Spray tank for a drone: 10 L, 1,500 a year, pesticide and sun. Millimetres: x right, y forward from the rotors' centre, z over ground.

M5 bolts in 7 mm sleeves, 21 long, hold it on brackets at z = 248: (±142, 93), (±142, −35). Weld-on necks: filler, 80 across, spigot 71.9, on z = 421 at (0, 197); outlet, 44, spigot 35.9, under z = 190 at (0, 50). It must drain there.

M4 points, underside z = 248: pumps, x = −88, −48, 32, 72 at y = −138 and −86; meter (−141.5, 7), (−114.5, 51); compass (118, 24), (138, 66); radar (±38, 210); clips (±137.5, 125). At z = 190: sensor (−42, 33), (−42, 67). On top: (0, 43), (0, −27), (±63.5, 70), (±59.5, −90), (±67.5, 170).

Legs leave x = ±160 at z = 258, ±150 at 346. Liquid load at 2 g: 196 N.

A closed vessel with a sump, a tower and many fixing points has no way out for a core, so I rotomould it. HDPE resists the chemicals, but the sun makes a plain grade brittle, so the powder must be a UV-stabilised one. The wall is 3 mm.

The main body lies between z = 248 and 346, and its top slopes in to clear the legs. Under it a hopper drops to z = 190. Its sides fall at 30° or more, so liquid runs to the outlet. The level ledge round it carries the pumps and most of the sensors. It keeps a last film, as does the hopper's small flat floor. I reckon on 10.5 L, to be measured.

Each bolt passes through a moulded sleeve, 8 mm across, in a pocket above the bracket. The metal sleeve takes the squeeze, since polyethylene would creep under it. The M4 points are blind pockets for inserts, closed off from the liquid.

A tower with a flared foot lifts the filler to its seat. Both mouths, 72 and 36 mm, are cut after moulding, because shrinkage would spoil a moulded fit for the spigots.

The part in CadQuery (millimetres):

```python
"""Tank."""

import math
import cadquery as cq

ARM_Z = 535  # arm and rail axes over the floor
LEG_Y = 50
FOOT_D = 27
SKID_Y = 50
SKID_Z = FOOT_D / 2
COLLAR_Z = 230
COLLAR_BOLT = 14
TANK_WALL, TANK_EDGE = 3, 7
TANK_BOTTOM, EAR_Z0, EAR_Z1, TANK_TOP = 190, 248, 268, 346
TANK_PLAN = [(115, -155), (157, -112), (157, 149), (98, 248)]
EAR_X = 142
EAR_HOLE = 8
EAR_SEAT = 269
FILLER_Y = 197
FILLER_D = 80
FILLER_TOP = 446
NECK_H = 25
NECK_STEP = 4
TANK_SHOULDER = 41
SUMP_Y = 50
SUMP_D = 44
HOPPER_FLOOR, HOPPER_RIM = (58, 30, 16), (105, 128, 40)  # half width, half length and corner: the floor falls to the sump at 30 degrees and more, and the units hang under the ledge round it
PUMP_X = (58, -62)
PUMP_Y = -112
PUMP_FEET = [(sx * 26, y) for sx in (1, -1) for y in (-26, 14)]
LEDGE_X = 128
METER_Y = 29
METER_FEET = [(-13.5, -22), (13.5, 22)]
COMPASS_Y, COMPASS_FEET = 45, [(-10, -21), (10, 21)]  # far from the main leads, the pumps and the motors
GROUND_RADAR_AT, GROUND_RADAR_FEET = (0, 210), [(-38, 0), (38, 0)]
LEVEL_SENSOR_AT, LEVEL_SENSOR_FEET = (-42, SUMP_Y), [(0, -17), (0, 17)]
INSERT_LENGTH = 8
CLIP_REACH = 9.5
TOP_CLIPS, LEDGE_CLIP_Y = [(54, 70), (50, -90), (58, 170)], 125  # where the leads are held on each side: the pump's twice, then the sensors'
HOSE_TEE_Y = (30, -40)
HOSE_TEE_LUG = 13


def outline(corners, radius, inset=0.0, z=0.0):
    """An anticlockwise polygon with rounded corners, moved in by inset, as a wire at height z."""
    edges, arcs = [], []
    for k in range(len(corners)):
        before, here, after = (cq.Vector(*corners[i % len(corners)], z) for i in (k - 1, k, k + 1))
        a, b = (here - before).normalized(), (after - here).normalized()
        left_a, left_b = cq.Vector(-a.y, a.x, 0), cq.Vector(-b.y, b.x, 0)
        middle = (left_a + left_b).normalized()
        centre = here + middle * (radius / math.cos(a.getAngle(b) / 2))
        arcs.append([centre - v * (radius - inset) for v in (left_a, middle, left_b)])
    for arc, following in zip(arcs, arcs[1:] + arcs[:1]):
        edges += [cq.Edge.makeThreePointArc(*arc), cq.Edge.makeLine(arc[2], following[0])]
    return cq.Wire.assembleEdges(edges)


def oblong(x0, x1, y0, y1):
    return [(x0, y0), (x1, y0), (x1, y1), (x0, y1)]


def loft(wires):
    return cq.Workplane(obj=cq.Solid.makeLoft(wires, True))


COLLAR_Y = SKID_Y * (ARM_Z - COLLAR_Z) / (ARM_Z - SKID_Z)
EARS = [(sx * EAR_X, COLLAR_Y + sy * (LEG_Y + COLLAR_BOLT)) for sx in (1, -1) for sy in (1, -1)]
PUMPS = [cq.Location((x, PUMP_Y, EAR_Z0), (0, 0, -90)) for x in PUMP_X]  # both inlets face forward
METER = cq.Location((-LEDGE_X, METER_Y, EAR_Z0))
COMPASS = cq.Location((LEDGE_X, COMPASS_Y, EAR_Z0))
GROUND_RADAR = cq.Location((*GROUND_RADAR_AT, EAR_Z0))
LEVEL_SENSOR = cq.Location((*LEVEL_SENSOR_AT, TANK_BOTTOM))
UNIT_FEET = [(pump, PUMP_FEET) for pump in PUMPS] + [(METER, METER_FEET), (COMPASS, COMPASS_FEET), (GROUND_RADAR, GROUND_RADAR_FEET), (LEVEL_SENSOR, LEVEL_SENSOR_FEET)]
LOWER_CLIPS = [cq.Location((sx * (LEDGE_X + CLIP_REACH), LEDGE_CLIP_Y, EAR_Z0)) for sx in (1, -1)]
UPPER_CLIPS = [(sx * (x + CLIP_REACH), y) for sx in (1, -1) for x, y in TOP_CLIPS]
LOWER_SEATS = [place * cq.Location((x, y, 0)) for place, feet in UNIT_FEET for x, y in feet] + LOWER_CLIPS
UPPER_SEATS = [cq.Location((x, y, TANK_TOP), (180, 0, 0)) for x, y in [(0, y + HOSE_TEE_LUG) for y in HOSE_TEE_Y] + UPPER_CLIPS]
INSERT_SEATS = LOWER_SEATS + UPPER_SEATS  # z points into the tank
TANK_PARTING = (EAR_Z0 + EAR_Z1) / 2
TANK_MOUTHS = [(FILLER_Y, FILLER_TOP - NECK_H, -1, FILLER_D - 2 * NECK_STEP), (SUMP_Y, TANK_BOTTOM, 1, SUMP_D - 2 * NECK_STEP)]  # place, way in, diameter


def tank_form(inset):
    """The tank's outside, or with an inset its room."""
    plan = TANK_PLAN + [(-x, y) for x, y in TANK_PLAN[::-1]]
    rings = [(0.3, EAR_Z0 + inset), (0, TANK_PARTING), (0.3, EAR_Z1 - 0.25 * inset), (TANK_SHOULDER - 0.4 * inset, TANK_TOP - inset)]
    form = loft([outline(plan, 22 + back, back + inset, z) for back, z in rings])
    form = form.edges("<Z or >Z").fillet(TANK_EDGE - inset)

    hopper = loft([outline(oblong(-x, x, SUMP_Y - y, SUMP_Y + y), r, 0.37 * inset, z + inset) for (x, y, r), z in ((HOPPER_FLOOR, TANK_BOTTOM), (HOPPER_RIM, EAR_Z0))])
    form = form.union(hopper.edges("<Z").fillet(TANK_EDGE - inset))

    top = FILLER_TOP - NECK_H - inset
    foot, r = TANK_TOP - 0.4 * inset, FILLER_D / 2 - inset  # its foot flares into the top
    tower = (
        cq.Workplane("XZ", origin=(0, FILLER_Y, 0))
        .polyline([(0, EAR_Z1), (r + 7, EAR_Z1), (r + 6.5, foot - 2), (r + 2.5, foot + 3), (r + 0.5, top), (0, top)])
        .close()
        .revolve(360, (0, 0, 0), (0, 1, 0))
    )
    form = form.union(tower)

    # a pocket over each ear
    pocket = loft([outline(oblong(EAR_X - 11, EAR_X + 40, -15, 15), 8, -i - inset, z) for i, z in ((0, EAR_SEAT - inset), (5, TANK_TOP + 1))])
    pocket = pocket.edges("<Z").fillet(1 + inset).val()
    places = [cq.Location((0, y, 0), (0, 0, 0 if x > 0 else 180)) for x, y in EARS]
    form = form.cut(cq.Workplane().pushPoints(places).eachpoint(lambda place: pocket.moved(place)))

    # moulded sleeves for the bolts
    sleeves = (
        cq.Workplane("XY", origin=(0, 0, EAR_Z0 - 1))
        .pushPoints(EARS)
        .circle(EAR_HOLE / 2 + inset)
        .extrude(EAR_SEAT - EAR_Z0 + 2)
    )
    form = form.cut(sleeves)

    boss = (
        cq.Workplane("XY", origin=(0, 0, -1))
        .circle(2.5 + inset)
        .extrude(INSERT_LENGTH + 2 + inset)
        .faces(">Z")
        .edges()
        .fillet(0.3 + inset)
        .val()
    )
    return form.cut(cq.Workplane().pushPoints(INSERT_SEATS).eachpoint(lambda seat: boss.moved(seat)))


def make_tank():
    tank = tank_form(0).cut(tank_form(TANK_WALL))
    for y, z, way, d in TANK_MOUTHS:
        tank = tank.cut(cq.Workplane("XY", origin=(0, y, z)).circle(d / 2).extrude(way * (TANK_WALL + 0.5)))
    return tank


result = make_tank()
```
